Design the piece that steadies a mower's gearbox against the deck and anchors its drive cable. The datum is the upright input shaft at the level of the deck's pad; x is forward, y left, z up. The gearbox tower is 30.6 mm across at z = 0 and tapers upward. Drive torque pushes it fore and aft with about 125 N. The deck offers 3.8 mm pilot holes for 4.8 mm screws at (-40.1, 65, 0) and at (-39.7, -68.4, 15); the second is on a face that slopes down at 45 degrees, 8 degrees left of forward. The cable runs forward along y = 33, z = 13. Its 6 mm ferrule seats at x = -36 and pushes with 82 N. A return spring's 2.5 mm wire end, 32 mm from the shaft at 165 degrees from forward, pulls with 22 N. A slack belt at z = 45 must stay on its 97 mm pulley, which it leaves at about 290 degrees. Outdoor damp; 100,000 a year.

One stamping can do all four jobs. I use 2 mm DC01, zinc plated, with three bends of 2 mm inner radius, all upward.

A 30.8 mm hole drops over the tapered tower and holds it sideways with 0.1 mm of play all round. The sheet reaches to both deck screws, and its right foot is bent to 45 degrees to lie on the sloping face.

The cable's tab is 17 mm wide. The 82 N acts about 12 mm above the sheet's middle, so the bend sees roughly 87 MPa, which DC01 carries. Relief notches at both ends of that bend keep it from tearing. The spring's end goes into a 3 mm hole.

A 12 mm wide finger stands up where the slack belt leaves the pulley. It clears the rim by about 3 mm and ends some 8 mm above the belt's middle, so the belt can't climb out past it.

The model, in CadQuery:

```python
"""Cable bracket."""

from math import cos, degrees, radians, sin, tan
import cadquery as cq


def polar(r, angle, about=(0, 0)):
    return about[0] + r * cos(radians(angle)), about[1] + r * sin(radians(angle))


def outline(*corners):
    """A wire through corners (x, y) or (x, y, radius)."""
    face = cq.Face.makeFromWires(cq.Wire.makePolygon([cq.Vector(*c[:2]) for c in corners], close=True))
    for x, y, *radius in corners:
        if radius:
            corner = min(face.Vertices(), key=lambda v: (v.Center() - cq.Vector(x, y)).Length)
            face = face.fillet2D(radius[0], [corner])
    return face.outerWire()


class Blank:
    """Sheet in the flat. A bend is (a, b, angle, inner radius): it starts on the line a to b, and its flange lies to the left."""

    def __init__(self, flat, t, bends=()):
        self.flat, self.t, self.bends = flat, t, bends


def k_factor(radius, t):
    return 0.38 if radius <= t else 0.43 if radius <= 3 * t else 0.5


def allowance(angle, radius, t):
    return radians(abs(angle)) * (radius + k_factor(radius, t) * t)


class Torsion:
    """A coil along z. Its legs end at tips (radius, angle), where stubs turn outward along the axis; it pushes the first anticlockwise."""

    def __init__(self, d, tips):
        self.d, self.tips = d, tips

    def eye(self, leg, hole):
        """The middle of a hole on whose side that leg's stub bears."""
        reach, angle = self.tips[leg]
        return polar(reach, angle + (2 * leg - 1) * degrees((hole - self.d) / 2 / reach))


class Gear:
    def __init__(self, m, z, helix=0):
        self.r = m * z / 2 / cos(radians(helix))


DECK_R = 282
CROWN_Z = 182
SHOULDER = 65
PAD_Z = 148
STAY_SCREW = (260, 170)
FOOT_LINE, FOOT_SLOPE = 8, 45  # the second screw of the gearbox's stay stands on the shoulder
STAY_FOOT = (DECK_R - SHOULDER + SHOULDER * sin(radians(FOOT_SLOPE)), CROWN_Z - SHOULDER + SHOULDER * cos(radians(FOOT_SLOPE)))  # radius, height
SHEET_CLEAR = 5.2
BELT_Z = 193
FRONT_R = 101.5
WHEEL_PINION, WHEEL_RING = Gear(2, 14), Gear(2, 56)
WORM = Gear(1.5, 10, 60)
WORM_GEAR = Gear(1.5, 38, 30)
FRONT_ARM, FRONT_AXLE = WHEEL_RING.r - WHEEL_PINION.r, (306, FRONT_R)
OUTPUT = (FRONT_AXLE[0] + FRONT_ARM, FRONT_R)
BOX_Y = 105
CENTRES = WORM.r + WORM_GEAR.r
INPUT = (OUTPUT[0] - CENTRES, BOX_Y)
BOX_WALL = 3
PINION_ROOM = 18.5
UPPER_SEAT = 18
UPPER_BUSH = 17
IDLER_Z = 182
IDLER_T = 3
IDLER_ANGLE = 189.5
BUSH_Z = IDLER_Z + IDLER_T + 0.3
TOWER = BUSH_Z - OUTPUT[1]
CABLE_Z = 161
CABLE_ARM = 33
STAY_T = 2
STAY_TAB = -38
FERRULE_HOLE = 6
IDLER_SPRING = Torsion(2.5, ((32, 165), (32, IDLER_ANGLE)))


def stay_blank():
    """Holds the gearbox's tower between two screws, anchors the drive cable and the idler's spring, and keeps the slack belt on the pulley with a finger."""
    def foot(r, across, *radius):
        px, py = polar(across, FOOT_LINE + 90, polar(r, FOOT_LINE))
        return px - INPUT[0], py - INPUT[1], *radius

    t, (x, y), (seat_r, seat_z) = STAY_T, (STAY_SCREW[0] - INPUT[0], STAY_SCREW[1] - INPUT[1]), STAY_FOOT
    hole = STAY_TAB + allowance(90, t, t) + CABLE_Z - PAD_Z - 2 * t
    low, high, relief = CABLE_ARM - 9, CABLE_ARM + 8, STAY_TAB - 2
    rise, setback = seat_z - PAD_Z, 2 * t * tan(radians(FOOT_SLOPE / 2))
    knee = seat_r + rise / tan(radians(FOOT_SLOPE)) + setback
    toe = knee - allowance(FOOT_SLOPE, t, t) - rise / sin(radians(FOOT_SLOPE)) + setback
    finger, tower = -48, PINION_ROOM + BOX_WALL - (PINION_ROOM - UPPER_SEAT / 2 - 0.2 * BOX_WALL) * (PAD_Z - OUTPUT[1]) / (TOWER - UPPER_BUSH)
    tip = finger + PAD_Z - BELT_Z - 8
    edge = outline((24, tip, 5), (24, low - 2, 20), (relief + 22, low - 2), (relief + 18, low - 4), (relief, low - 4, 1.5), (relief, low, 1.5), (hole + 6, low, 3), (hole + 6, high, 3), (relief, high, 1.5), (relief, high + 4, 1.5),
                   (x + 10, high + 4, 3), (x + 10, y + 9, 8), (x - 12, y + 9, 8), (x - 12, low, 20), (-30, -22, 40), foot(knee + 3, 9, 2), foot(toe - 8, 9, 6), foot(toe - 8, -9, 6), foot(knee + 14, -9, 8),
                   (6, finger + 5, 2), (12, finger + 5, 2), (12, tip, 5))
    flat = cq.Workplane("XY").add(edge).toPending().extrude(t)
    for place, d in (((0, 0), 2 * tower + 0.2), ((x, y), SHEET_CLEAR), (foot(toe, 0), SHEET_CLEAR), (IDLER_SPRING.eye(0, 3), 3), ((hole, CABLE_ARM), FERRULE_HOLE)):
        flat = flat.cut(cq.Workplane("XY").moveTo(*place).circle(d / 2).extrude(t))
    return Blank(flat, t, (((STAY_TAB, high), (STAY_TAB, low), 90, t), (foot(knee, -9), foot(knee, 9), FOOT_SLOPE, t), ((24, finger), (12, finger), 90, t)))


blank = stay_blank()

sheet, t = blank.flat, blank.t
for a, b, angle, radius in reversed(blank.bends):
    a, b, width = cq.Vector(*a), cq.Vector(*b), allowance(angle, radius, t)
    line, length = cq.Plane(origin=a, xDir=b - a, normal=(0, 0, 1)), (b - a).Length
    strip = cq.Workplane(line).workplane(offset=-1).moveTo(-0.1, 0).rect(length + 0.2, width, centered=False).extrude(t + 2)
    beyond = cq.Vertex.makeVertex(*line.toWorldCoords((length / 2, width, 0)).toTuple())
    flange, stays = sorted(sheet.cut(strip).solids().vals(), key=lambda s: s.distance(beyond))

    # the bend turns about a hinge above the sheet, and carries the flange up with it
    section = cq.Plane(origin=a, xDir=b - a, normal=line.yDir * -1)
    bend = cq.Workplane(section).rect(length, t, centered=False).revolve(angle, (0, t + radius, 0), (length, t + radius, 0))
    hinge = cq.Vector(0, 0, t + radius)
    flange = flange.translate(line.yDir * -width).rotate(a + hinge, b + hinge, angle)
    sheet = cq.Workplane(obj=stays).union(bend).union(cq.Workplane(obj=flange))

result = sheet
```
